- Presses a toothed belt up into a clamp's teeth from beneath, so that a slider moves with the belt.
- The clamp's underside is the datum. It measures 70 × 40, and its toothed rib, 20 wide and 70 long, stands 2.5 mm down from it.
- The belt lies under the rib: 20 wide, 1.74 thick from the flat between its teeth to its back. It should be squeezed by 0.1 mm and not wander sideways.
- Four M3 screws come down through the clamp, 24 along and 16 across from the middle. Their tips reach 7.9 below the datum.
- The floor of the axis is 13.9 below the datum, and the pad travels over it.
- 162 N peak along the belt tries to lift the teeth out.
- No tool or nut can be reached from below.
- Quantity: 500 a year.

With no access from below, the pad must be its own nut. Four M3 threads run right through it and take nearly 8 mm of screw.

Its channel sets the squeeze. The rib's 2.5 and the belt's 1.74 make 4.24, so the channel is 4.14 deep and the pad's shoulders close firmly on the clamp. The grip is then right whenever the screws are tight, with no torque to judge. The channel is 20.4 wide, which leaves the belt and rib 0.2 mm on each side.

Under the belt there are 6 mm of metal to carry the pressure across to the two rows of screws. That makes the pad 10.1 high and leaves 3.8 mm over the floor. In plan it matches the clamp, 70 × 40. The lower edges at its ends have 1 mm chamfers.

It is milled from 6061 and tumbled.

The part in FreeCAD (millimetres):

```python
"""Lower pad."""

import FreeCAD as App
import Part
from FreeCAD import Vector

BELT_BACK = 1.17
BELT_LAND = 0.57
MAIN_BELT_W = 20
CLAMP_L = 70
CLAMP_W = 40
CLAMP_RIB = 2.5
CLAMP_SQUEEZE = 0.1
CLAMP_PLAY = 0.4
CLAMP_R = 2
CLAMP_LEAD_IN = 1
CLAMP_SCREWS = [(x, y) for x in (-24, 24) for y in (-16, 16)]  # M3 threads
LOWER_PAD_T = 6
SIDES = (-1, 1)


def hole(d, depth, x, y):
    return Part.makeCylinder(d / 2, depth, Vector(x, y, -depth))


PAD_CHANNEL = CLAMP_RIB + BELT_BACK + BELT_LAND - CLAMP_SQUEEZE
LOWER_PAD_H = PAD_CHANNEL + LOWER_PAD_T


def clamp_block(height):
    """Its joint face lies on z = 0, against the clamp's underside; its back looks down and is chamfered at both ends."""
    block = Part.makeBox(CLAMP_L, CLAMP_W, height, Vector(-CLAMP_L / 2, -CLAMP_W / 2, -height))
    corners = [e for e in block.Edges if abs(e.Curve.Direction.z) > 0.5]
    block = block.makeFillet(CLAMP_R, corners)
    ends = []
    for end in SIDES:
        x = end * CLAMP_L / 2
        profile = Part.makePolygon([
            Vector(x + CLAMP_LEAD_IN, -CLAMP_W, -height),
            Vector(x, -CLAMP_W, -height + CLAMP_LEAD_IN),
            Vector(x - CLAMP_LEAD_IN, -CLAMP_W, -height),
            Vector(x, -CLAMP_W, -height - CLAMP_LEAD_IN),
            Vector(x + CLAMP_LEAD_IN, -CLAMP_W, -height),
        ])
        ends.append(Part.Face(profile).extrude(Vector(0, 2 * CLAMP_W, 0)))
    return block.cut(ends)


def belt_pad(height):
    """A channel that fits over a clamp's rib and presses the belt into its teeth."""
    channel_w = MAIN_BELT_W + CLAMP_PLAY
    channel = Part.makeBox(CLAMP_L, channel_w, PAD_CHANNEL, Vector(-CLAMP_L / 2, -channel_w / 2, -PAD_CHANNEL))
    return clamp_block(height).cut(channel)


pad = belt_pad(LOWER_PAD_H)
pad = pad.cut([hole(3, LOWER_PAD_H, x, y) for x, y in CLAMP_SCREWS])

result = pad
Part.show(result)
```
